- Spreads the pressure of a rider's sit bones, which are 100 to 130 mm apart, in a bicycle seat.
- Above it is a 1 mm cover, drawn over a smooth dome. Heights of the dome's inside over the seat's rim: 42 mm at the crown, about 34 mm at 82 mm to either side, about 36 mm at 42 mm ahead of the middle.
- Below and around it is springy foam, shaped to suit the pad. The hard shell lies at 18 mm.
- The rider weighs up to 100 kg and shifts about.
- It may weigh at most 100 g.
- No edge may be felt through the cover.
- One per seat, 30,000 a year.

Soft silicone gel flows sideways under a sit bone and so widens the area that carries it. It is heavy, about 1 g/cm³, so the mass limit sets the thickness. The pad covers some 12,000 mm²: 7 mm weighs about 85 g, while 10 mm would weigh 120 g.

The outline is an ellipse of about 165 × 93 mm, set 5 mm behind the seat's middle. At its widest it reaches 17 mm beyond sit bones that are 130 mm apart.

The top follows the dome, and the underside is the same surface 7 mm lower, so the thickness measured upright is even. The pad keeps that thickness to its edge, since a feathered edge would tear. The side wall slopes in slightly toward the bottom, which frees the pad from its mould. A weighed charge of two-part gel is cured in that mould, which parts along the domed top.

The model, in CadQuery:

```python
"""Gel pad."""

import math
import cadquery as cq

PAD_HALF_L, PAD_HALF_W, PAD_H = 71.5, 110, 43
PLAN_FULLNESS = 2.5  # power of the outline's superellipse
SIDE_FULLNESS, CROWN_ALONG, CROWN_ACROSS = 3, 2.5, 3  # powers of the dome's superellipses
FLANK_LEAN = 4  # the flanks lean in by this much over the height
CROWN_X = -3  # the crown lies a little behind the middle
THIGH_RELIEF = 0.18  # the shoulders narrow by this share toward the front, to clear the thighs
COVER_T = 1
GEL_X, GEL_HALF_L, GEL_HALF_W, GEL_T, GEL_TAPER = -5, 48, 84, 7, 3
DECK_Z = 18


def oval(z, half_l, half_w, centre_x, relief):
    """The top's outline at height z, narrowed toward the front by the share relief."""
    turns, points = [math.tau * k / 24 for k in range(25)], []
    for t in turns[:-1]:
        reach = (abs(math.cos(t)) ** PLAN_FULLNESS + abs(math.sin(t)) ** PLAN_FULLNESS) ** (-1 / PLAN_FULLNESS)
        along, across = reach * math.cos(t), reach * math.sin(t)
        points.append((centre_x + half_l * along, half_w * across * (1 - relief * along)))
    outline = cq.Workplane("XY", origin=(0, 0, z)).spline(
        points, periodic=True, parameters=turns, makeWire=True
    )
    return outline.val()


def pad_body(inset):
    """The solid top, smaller all round by inset."""
    sections = []
    for angle in range(0, 89, 4):
        rise = math.sin(math.radians(angle))
        left = 1 - rise ** SIDE_FULLNESS
        half_l = (PAD_HALF_L - inset - FLANK_LEAN * rise) * left ** (1 / CROWN_ALONG)
        half_w = (PAD_HALF_W - inset - FLANK_LEAN * rise) * left ** (1 / CROWN_ACROSS)
        z = inset + rise * (PAD_H - 2 * inset)
        sections.append(oval(z, half_l, half_w, CROWN_X * rise ** 2, THIGH_RELIEF * rise ** 2))
    return cq.Workplane(obj=cq.Solid.makeLoft(sections))


def gel_pocket():
    """All that lies within the wall of the foam's pocket, from the shell's height up; the domed floor is cut from it below."""
    return (
        cq.Workplane("XY", origin=(GEL_X, 0, DECK_Z))
        .ellipse(GEL_HALF_L - GEL_TAPER, GEL_HALF_W - GEL_TAPER)
        .workplane(offset=PAD_H + GEL_T - DECK_Z)
        .ellipse(GEL_HALF_L, GEL_HALF_W)
        .loft()
    )


pad = pad_body(COVER_T)
pocket = gel_pocket().cut(pad.translate((0, 0, -GEL_T)))

result = pad.intersect(pocket)
```
